This piece joins one removable tubular arm to a quadcopter's body. 12,000 are needed a year.

Origin: on the arm's axis, midway between the body screws; x points outward, z up.
- Body plates lie at z = ±12 mm and end at x = 4.6 mm. Both have M2.5 screw holes at (0, ±12). The lower one also has a 2.7 mm locating hole at (1, 0).
- Arm: tube, 16 mm outside (h8), 14 mm inside. Its inner end sits at x = -2.5. A 2.6 mm upright cross hole lies 13.5 mm from that end.
- Load: 20 N upward at x = 145.5.
- Three motor leads leave the tube's inner end toward the body.
- The arm must come out with one 2 mm hex key, used from above, and return to the same angle and depth. It may not slip out if a grip relaxes.
- Outdoor use, damp included.

Bending at the body screws is 20 N x 145.5 mm = 2.91 N m. A flange filling the 24 mm between the plates turns it into 121 N of push and pull. At this volume I mould the piece in PA6-GF30, parted on the tube's axis, with one slide for bore and slit.

The socket runs to x = 29, so it holds 31.5 mm of tube against a shoulder. The bore is 16.1 ±0.08 mm. At 0.21 mm of play, closing it uses 0.66 mm of the 1.8 mm slit. An M2.5 screw draws the lugs together, and crush ribs keep its nut in place while the screw is out.

Grip alone may relax, so a boss at x = 11 is tapped M4 for a dog-point screw that enters the tube's hole. It also sets angle and depth. The boss stands beyond the plates, where the key reaches it.

Behind the shoulder a 13 mm way passes the leads. Brass inserts take the body screws. A peg fits only the lower plate, so the piece cannot be closed in upside down.

The model, in build123d:

```python
"""Arm root."""

import math
from build123d import *

BODY_GAP = 24
DRAFT = 1
LEAD_IN, EDGE_BREAK = 0.5, 0.3
BLEND, CORE_R = 1, 1  # roots of moulded walls; corners of cored pockets
TUBE_PLAY = 0.1  # on the diameter, between a ground tube and its slit socket
SCREW_HOLE = 2.7
HEAD_EDGE = 0.2
LOCK_THREAD = 4
LOCK_PITCH = 0.7
NUT_POCKET = 5.2  # across flats
NUT_RIB_D, NUT_RIB_H = 1, 0.2  # three crush ribs keep a root's nut while its screw is out
INSERT_D = 3.5
INSERT_DEPTH = 5.5
PEG_D, PEG_H = 2.3, 1.5  # pilots that enter screw-size holes in the lower plate
TUBE_WALL = 1
ARM_D = 16
ROOT_SPAN = 24
ROOT_POST_R, ROOT_BACK, ROOT_BACK_W = 4, 5.5, 19
ROOT_D, ROOT_MOUTH = 20, 29
COLLAR_D, COLLAR_L = 21.5, 4
ROOT_STOP = -2.5  # shoulder for the tube
ROOT_WIRE_WAY = 13
ROOT_CORE_Y, ROOT_CORE_W, ROOT_CORE_L, ROOT_CORE_DEPTH = 6, 3.5, 4.5, 4
ROOT_PEG_X = 1
BOSS_X, BOSS_D, BOSS_TOP = 11, 8, 12  # holds the lock screw, flush
RECESS_X, RECESS, RECESS_DEPTH = 19, 6.5, 0.8
LUG_X, LUG_OUT, LUG_R, LUG_HALF, LUG_BLEND = 20, 11.5, 5, 6.5, 2
LUG_SEAT = 4.5  # floor of the nut pocket below the slit's middle
SLIT, SLIT_FROM = 1.8, 6  # stays open when the widest bore grips the thinnest tube
SLOPE = math.tan(math.radians(DRAFT))
ABOVE = (Align.CENTER, Align.CENTER, Align.MIN)
BELOW = (Align.CENTER, Align.CENTER, Align.MAX)


def root_bore():
    """The stepped room in the arm root: lead-in, tube seat and the way for the motor leads."""
    r = (ARM_D + TUBE_PLAY) / 2
    with BuildPart() as bore:
        with BuildSketch():
            Polygon((-ROOT_BACK, 0), (ROOT_MOUTH, 0), (ROOT_MOUTH, r + LEAD_IN), (ROOT_MOUTH - LEAD_IN, r), (ROOT_STOP, r),
                    (ROOT_STOP, ROOT_WIRE_WAY / 2), (-ROOT_BACK, ROOT_WIRE_WAY / 2), align=None)
        revolve(axis=Axis.X)
    return bore.part


def root_slit():
    with BuildPart() as slit:
        with Locations((ROOT_MOUTH, TUBE_WALL - ARM_D / 2)):
            Box(ROOT_MOUTH - SLIT_FROM, 2 * LUG_R + 1, SLIT, align=(Align.MAX, Align.MAX, Align.CENTER))
    return slit.part


def arm_root_moulding():
    with BuildPart() as root:
        # Flange between the body plates
        with BuildSketch():
            SlotCenterToCenter(ROOT_SPAN, 2 * ROOT_POST_R, rotation=90)
            Rectangle(ROOT_BACK, ROOT_BACK_W, align=(Align.MAX, Align.CENTER))
        extrude(amount=BODY_GAP / 2, both=True, taper=DRAFT)
        # Socket, with the pinch lug blended into it
        with BuildSketch():
            Polygon((0, 0), (ROOT_MOUTH - LEAD_IN, 0), (ROOT_MOUTH - LEAD_IN, ROOT_D / 2), (0, ROOT_D / 2), align=None)
        revolve(axis=Axis.X)
        fillet(root.edges(Select.NEW), BLEND)
        with BuildSketch():
            with Locations((LUG_X, -LUG_OUT / 2)):
                SlotCenterToCenter(LUG_OUT, 2 * LUG_R, rotation=90)
        extrude(amount=LUG_HALF, both=True, taper=DRAFT)
        fillet([e for e in root.edges(Select.NEW) if e.center().Y < -ROOT_D / 4], LUG_BLEND)
        # Collar
        with BuildSketch():
            step = (COLLAR_D - ROOT_D) / 2
            Polygon((ROOT_MOUTH - COLLAR_L, 0), (ROOT_MOUTH, 0), (ROOT_MOUTH, COLLAR_D / 2 - LEAD_IN), (ROOT_MOUTH - LEAD_IN, COLLAR_D / 2),
                    (ROOT_MOUTH - COLLAR_L + step / 2, COLLAR_D / 2), (ROOT_MOUTH - COLLAR_L, ROOT_D / 2 - step / 2), align=None)
        revolve(axis=Axis.X)
        # Square recess and the lock screw's boss on top
        with BuildSketch(Plane.XY.offset(ROOT_D / 2)):
            with Locations((RECESS_X, 0)):
                Rectangle(RECESS, RECESS)
        extrude(amount=-RECESS_DEPTH, mode=Mode.SUBTRACT)
        with BuildSketch():
            with Locations((BOSS_X, 0)):
                Circle(BOSS_D / 2)
        extrude(amount=BOSS_TOP, taper=DRAFT)
        add(root_bore(), mode=Mode.SUBTRACT)
        add(root_slit(), mode=Mode.SUBTRACT)
        with Locations((LUG_X, -LUG_OUT)):
            Hole(SCREW_HOLE / 2)
        with BuildSketch(Plane.XY.offset(-LUG_SEAT)):
            with Locations((LUG_X, -LUG_OUT)):
                RegularPolygon(NUT_POCKET / 2, 6, major_radius=False)
                with PolarLocations((NUT_POCKET + NUT_RIB_D) / 2 - NUT_RIB_H, 3, start_angle=30):
                    Circle(NUT_RIB_D / 2, mode=Mode.SUBTRACT)
        extrude(amount=-LUG_HALF, mode=Mode.SUBTRACT)
        with Locations((BOSS_X, 0)):
            Cylinder((LOCK_THREAD - LOCK_PITCH) / 2, BOSS_TOP, align=ABOVE, mode=Mode.SUBTRACT)
        # Insert holes and coring, from both plate faces
        for side in (1, -1):
            face = Plane((0, 0, side * BODY_GAP / 2), x_dir=(1, 0, 0), z_dir=(0, 0, side))
            with BuildSketch(face):
                with GridLocations(0, 2 * ROOT_CORE_Y, 1, 2):
                    RectangleRounded(ROOT_CORE_W, ROOT_CORE_L, CORE_R)
            extrude(amount=-ROOT_CORE_DEPTH, taper=DRAFT, mode=Mode.SUBTRACT)
            with Locations(face):
                with GridLocations(0, ROOT_SPAN, 1, 2):
                    CounterSinkHole(INSERT_D / 2, INSERT_D / 2 + EDGE_BREAK, depth=INSERT_DEPTH, counter_sink_angle=90)
                    Cone(SCREW_HOLE / 2, SCREW_HOLE / 2 + BODY_GAP / 2 * SLOPE, BODY_GAP / 2, align=BELOW, mode=Mode.SUBTRACT)
        with Locations((ROOT_PEG_X, 0, -BODY_GAP / 2)):
            Cylinder(PEG_D / 2, PEG_H, align=BELOW)
        chamfer(root.faces().sort_by(Axis.Z)[0].edges(), EDGE_BREAK)
    return root.part


with BuildPart() as root:
    add(arm_root_moulding())
    with Locations((BOSS_X, 0, BOSS_TOP)):
        CounterSinkHole(LOCK_THREAD / 2, LOCK_THREAD / 2 + HEAD_EDGE, depth=BOSS_TOP, counter_sink_angle=90)

result = root.part
```
